Two lift-out filter baskets on a raft each need both ends closed, which makes 40 closures a year. The basket is a welded stainless trough, 760 mm wide and 190 mm high outside. From the underside of its floor, the filter media reach 107 mm. Two spray tubes of 32 mm diameter run the basket's length, 120 mm either side of the middle and 226 mm up, and have no other support. They deliver 80 L/min in all. If the media clog, that water must leave through the ends before it tops the trough. The hatch frame passes 308 mm up. Lake water and wet algae touch everything.

The spray tubes lie above the trough's edge, so the end has to be taller than the trough. I make it 760 × 255 mm, which leaves about 13 mm of metal over the tube holes and stays clear of the hatch. The holes are 32.4 mm, a sliding fit for tubes that are then welded in.

For the overflow I cut a slot 300 × 24 mm, from 153 to 177 mm up: above the media and below the trough's edge. Each end sheds 40 L/min, which stands about 12 mm deep over a 300 mm sill. If the raft tilts and one end takes it all, the depth is about 19 mm, still within the slot.

Stainless sheet of 2 mm is enough, for water up to the sill presses with only about 90 N. The piece is laser-cut flat, and its edges are broken by about 0.3 mm, for hands reach over them to lift out the basket and the algae. Then it is welded to the trough and passivated.

The part in build123d (millimetres):

```python
"""Basket end, drawn lying flat: Y runs up from the underside of the trough's floor, and Z through the sheet."""

from build123d import *

BOTH = (-1, 1)
SHEET = 2
HOSE_BORE = 32
BASKET_W = 760
BASKET_H = 190
BASKET_END_H = 255
SPRAY_D = HOSE_BORE
SPRAY_AT = 120
SPRAY_UP = 226
BASKET_OVERFLOW = (0, BASKET_H - 25, 300, 24)  # lets the water out when the filter media clog
wide = BASKET_W
high = BASKET_END_H
holes = [BASKET_OVERFLOW, *[(s * SPRAY_AT, SPRAY_UP, 0, SPRAY_D + 0.4) for s in BOTH]]

with BuildPart() as part:
    with BuildSketch():
        RectangleRounded(wide, high, 3, align=(Align.CENTER, Align.MIN))
        for x, y, long, across in holes:
            with Locations((x, y)):
                if long > across:
                    SlotOverall(long, across, mode=Mode.SUBTRACT)
                else:
                    Circle(across / 2, mode=Mode.SUBTRACT)
    extrude(amount=SHEET)

result = part.part
```
